Behind four withdrawable drawers I want an earthed wall, so that nobody in an empty bay can reach the main busbars. Datum: cubicle's left side (x), frame's face (y), floor (z).

The wall's front is at y 415. Side sheets stand at x 41.5 and 758.5, with M5 screws at y 430, z 1,150 and 1,914.5. Live bars pass behind, from y 444 between x 75 and 545; keep 8 mm away.

Four shelves, 1.52 thick, have their upper faces at z 1,189.5, 1,387, 1,584.5 and 1,759.5. Each hooks in with two tabs, 20 wide, at x 285 and 560. An insulating bus duct is held at x 66 and 252: by 6.3 mm tapping screws at z 1,250, and at z 1,955 by M6 screws that go on into a comb behind the wall. A cable wall is riveted on at x 603.5, z 1,250 and 1,850, with 4 mm rivets.

Pushing a drawer home takes an estimated 150 N. One per line-up, 200 a year.

Most of this wall is a plain barrier; its height follows from what hangs on it. It runs from z 1,130, below the lowest side screws, to 1,970, which leaves 15 mm above the comb's screws.

It is punched from 1.9 mm galvanised sheet and folded once at each side. The 28 mm flanges point to the rear, so the front stays flat for duct and shelves. They lie well outside the live bars, and the wall's back clears those by 27 mm. Zinc is enough protection indoors and keeps the surface conductive for earthing.

Eight slots, 20.5 x 2 mm, take the shelves' tabs. Their lower edges lie level with the shelves' undersides, so the tabs rest on them, with 0.5 mm of room above.

At the duct's lower fixings, 5 mm pilot holes let the tapping screws cut their own thread. At the upper ones, 7 mm holes let the M6 screws pass to the comb.

CAD program (CadQuery, mm):

```python
"""Short bay partition."""

from itertools import accumulate
import cadquery as cq

WIDTH = 800
PANEL_T = 1.52
WALL_T = 1.9
SCREW_HOLE = 5.5
RIVET_HOLE = 4.1
SHEET_PILOT = 5
SHEET_HOLE = 7
POST_W = 40
RAIL_H = 40
MID_DECK, TOP_DECK = 1170, 1934.5  # upper faces
DECK_RAILS = [z - RAIL_H / 2 for z in (MID_DECK, TOP_DECK)]
INNER_L, INNER_R = POST_W + PANEL_T, WIDTH - POST_W - PANEL_T
BAY_BACK = 415  # face of the partition
FLANGE = 28
FLANGE_HOLE = 15  # from a flange's heel to its holes
GAP, MARGIN = 2.5, 15
STACK_TOP = 1928
FRONT_W = 600
MEDIUM = 172.5
LARGE = 195
SHORT_STACK = (MEDIUM, MEDIUM, LARGE, LARGE)
FRONT_DROP = 4
BAY_MIDDLE = MARGIN + FRONT_W / 2
BAY_R = 2 * BAY_MIDDLE - INNER_L
SHELF_TAB_XS = (285, 560)
SHELF_TAB = 20
DUCT_EDGES = (56, 262)
COMB_Z = 1955
DUCT_SCREW_XS = (DUCT_EDGES[0] + 10, DUCT_EDGES[1] - 10)


def shelves(stack):
    """The height of each shelf's upper face, from the top down."""
    return [STACK_TOP + GAP + FRONT_DROP - drop for drop in accumulate(size + GAP for size in stack)]


STACK_FIXINGS = (1250, 1850)  # heights at which the cable wall is riveted to the partition

bottom, top = MID_DECK - RAIL_H, COMB_Z + FLANGE_HOLE
width, height = INNER_R - INNER_L, top - bottom

# The wall before the bus room, with two flanges to the rear.
inside = (
    cq.Workplane("XY", origin=(WIDTH / 2, BAY_BACK + WALL_T, bottom))
    .box(width - 2 * WALL_T, FLANGE, height, centered=(True, False, False))
    .edges("|Z and <Y")
    .fillet(WALL_T)
)
wall = (
    cq.Workplane("XY", origin=(WIDTH / 2, BAY_BACK, bottom))
    .box(width, FLANGE, height, centered=(True, False, False))
    .edges("|Z and <Y")
    .fillet(2 * WALL_T)
    .cut(inside)
)

# Screw holes through both flanges
wall = (
    wall.copyWorkplane(cq.Workplane("YZ", origin=(INNER_R, 0, 0)))
    .pushPoints([(BAY_BACK + FLANGE_HOLE, z) for z in DECK_RAILS])
    .hole(SCREW_HOLE)
)

# Shelf slots, duct screws and rivets in the sheet
result = (
    wall.copyWorkplane(cq.Workplane("XZ", origin=(0, BAY_BACK, 0)))
    .pushPoints([(x, z - PANEL_T + 1) for x in SHELF_TAB_XS for z in shelves(SHORT_STACK)])
    .rect(SHELF_TAB + 0.5, 2)
    .cutBlind(-WALL_T)
    .pushPoints([(x, STACK_FIXINGS[0]) for x in DUCT_SCREW_XS])
    .hole(SHEET_PILOT)
    .pushPoints([(x, COMB_Z) for x in DUCT_SCREW_XS])
    .hole(SHEET_HOLE)
    .pushPoints([(BAY_R + FLANGE_HOLE, z) for z in STACK_FIXINGS])
    .hole(RIVET_HOLE)
)
```
